Eight of these backs, 45° apart, carry the white metal that centres a generator's bearing journal, 500 mm in diameter, with 0.12 clearance a side; the finished lining is 2 thick. Behind each back an insulating cup, 44.06 across and 20 long, is pressed in at mid-height, its floor at radius 268 from the shaft's axis, and takes the push of a setting screw; the back stands between a rest and a keeper 81 apart, inside a wall of radius 295, and must be free to move 2 outward. One pad may carry 15 kN in oil at up to 55 °C, and any of them may be given an M8 × 1 temperature probe 50 long, from above; 400 are made a year.

White metal bonds well to tinned low-carbon steel, so the back is S235, milled from flat bar and tinned on its bore. That bore has radius 252.12: journal, clearance and lining.

An arc of 30° and a height of 80 give a face about 129 wide. One pad then bears 15,000/(129 × 80) = 1.5 MPa, and 15° stays open between pads for oil. The height leaves 1 of play under the keeper.

The back's radius is 285, 10 short of the wall, which allows the 2 of setting. A flat-bottomed pocket of 44, 17 deep, takes the cup and leaves 16 of steel behind the lining. The probe's well is 4.3 across and 51 deep at radius 261, off to one side of the pocket. Every back has it, so any pad fits any place.

The part in CadQuery (millimetres):

```python
"""Guide pad. The steel back. The origin is on the shaft's axis."""

import math

import cadquery as cq

JOURNAL_R = 250
WHITE_METAL = 2  # tin babbitt as finished; it is cast thicker on the tinned steel of each pad, and is then machined
PROBE_A = -11.25
PROBE_THREAD = 8
PROBE_SOCKET_L = 12
PROBE_WELL_D = 4.3
PROBE_WELL_L = 51
GUIDE_PROBE_R = 261
GUIDE_PLAY = 0.12
GUIDE_BACK_R = 285
GUIDE_ARC = 30
GUIDE_H = 80
GUIDE_BORE_R = JOURNAL_R + GUIDE_PLAY
CUP_R = 268
CUP_D = 44


def polar(r, angle):
    """A point at a radius and an angle in degrees."""
    a = math.radians(angle)
    return (r * math.cos(a), r * math.sin(a))


def sector(outer, inner, arc, z=0):
    """Part of a ring, even about +x."""
    return (
        cq.Workplane("XY", origin=(0, 0, z))
        .moveTo(*polar(inner, -arc / 2))
        .lineTo(*polar(outer, -arc / 2))
        .threePointArc((outer, 0), polar(outer, arc / 2))
        .lineTo(*polar(inner, arc / 2))
        .threePointArc((inner, 0), polar(inner, -arc / 2))
        .close()
    )


pad = sector(GUIDE_BACK_R, GUIDE_BORE_R + WHITE_METAL, GUIDE_ARC).extrude(GUIDE_H)
pad = (
    pad.copyWorkplane(cq.Workplane("YZ", origin=(GUIDE_BACK_R, 0, GUIDE_H / 2)))
    .pushPoints([(0, 0)])
    .hole(CUP_D, GUIDE_BACK_R - CUP_R)
)
pad = (
    pad.copyWorkplane(cq.Workplane("XY", origin=(0, 0, GUIDE_H)))
    .pushPoints([polar(GUIDE_PROBE_R, PROBE_A)])
    .cboreHole(PROBE_WELL_D, PROBE_THREAD, PROBE_SOCKET_L, PROBE_WELL_L)
)

result = pad
```
